Background: a guard between a fan and the laptop that it cools. Air passes up through it. Datum: centre of the guard, underside z = 0; mm.

- Lies in a plastic recess 195.8 square, R20.4 and 0.8 deep, round a window 186 square, R30. It must stay below the recess's top.
- The ledge under it is 1.6 thick, and its underside runs on flat outside the recess. It has slots 8 long that reach 3.6 inwards from the recess's wall, at x 0 and ±70 on the front and rear edges and at the middle of each side. The guard is held through these, without loose fasteners.
- Props touch its underside at (±22, 72), (±76, 21), (±75, −25) and (±26, −71).
- The fan's hub turns 6.2 below. A thumb pressing with 30 N must not reach it.
- Nothing thicker than 3 may pass.
- Black, indoors; 100,000 a year.

Stiffness in little height decides the material: mild steel sheet, 0.6 mm thick, which lies 0.2 mm below the recess's top. It is perforated, notched and cut out, then painted black against rust.

The 4,360 holes are 2.2 mm across, at 3.1 mm pitch in staggered rows 2.65 mm apart. That leaves webs of 0.87 mm, about one and a half thicknesses, so the punches do not tear them. The whole sheet is 44% open. The rows step in at the corners, which leaves a plain margin with no cut holes.

Eight tabs, 5 mm wide, go down through the slots and fold outwards under the plastic round the recess. Each stands in a notch 7 mm wide, which gives 1 mm of relief on both sides of the bend. No hole falls in a bend.

I estimate that it takes 40 N on the middle to reach the hub; this is still to be tested.

CAD program (build123d, mm):

```python
"""Mesh, drawn as fitted, with its tabs folded under the plastic. Underside on z = 0.

It is made with the tabs bent straight down, which folded = False draws; they are folded after fitting."""

from math import radians
from build123d import *

WALL = 2.4
RECESS = 0.8
MESH = 195
MESH_R = 20
MESH_T = 0.6
HOLE_D, HOLE_PITCH, ROW_PITCH = 2.2, 3.1, 2.65
FIELDS = [(55, 72), (59, 68), (61, 64)]
TAB_W = 5
TABS = [(side, at) for side in (90, 270) for at in (-70, 0, 70)]  # the edge's direction, and the place along it
TABS += [(side, 0) for side in (0, 180)]
TAB_R, TAB_FOLD, TAB_NOTCH = 0.5, 2.5, (7, 1.6)
TAB_PLACES = [Rot(0, 0, side) * Pos(MESH / 2, at) for side, at in TABS]


def mesh_holes():
    """Staggered rows: every other one is shifted by half a pitch. The fields step in at the corners."""
    return sorted({((i - (count - 1) / 2 + (j % 2 - 0.5) / 2) * HOLE_PITCH, (j - (rows - 1) / 2) * ROW_PITCH)
                   for count, rows in FIELDS for j in range(rows) for i in range(count)})


folded = True

r = TAB_R + MESH_T / 2
x, z = -MESH_T / 2, RECESS - WALL - MESH_T / 2
end = [(x, z), (x + r + TAB_FOLD, z)] if folded else [(x, z + r - radians(90) * r - TAB_FOLD)]
with BuildSketch(Plane.XZ) as tab:
    with BuildLine():
        FilletPolyline((-TAB_NOTCH[1], MESH_T / 2), (x, MESH_T / 2), *end, radius=r)
    trace(line_width=MESH_T)
with BuildSketch() as sheet:
    RectangleRounded(MESH, MESH, MESH_R)
    with Locations(*TAB_PLACES):
        Rectangle(2 * TAB_NOTCH[1], TAB_NOTCH[0], mode=Mode.SUBTRACT)
holes = [Wire.make_circle(HOLE_D / 2, Plane((*at, 0))) for at in mesh_holes()]
with BuildPart() as mesh:
    extrude(Face(sheet.face().outer_wire(), holes), amount=MESH_T, clean=False)
    with Locations(*TAB_PLACES), Locations((0, -TAB_W / 2)):
        add(Solid.extrude(tab.sketch.face(), (0, TAB_W, 0)), clean=False)

result = mesh.part
```
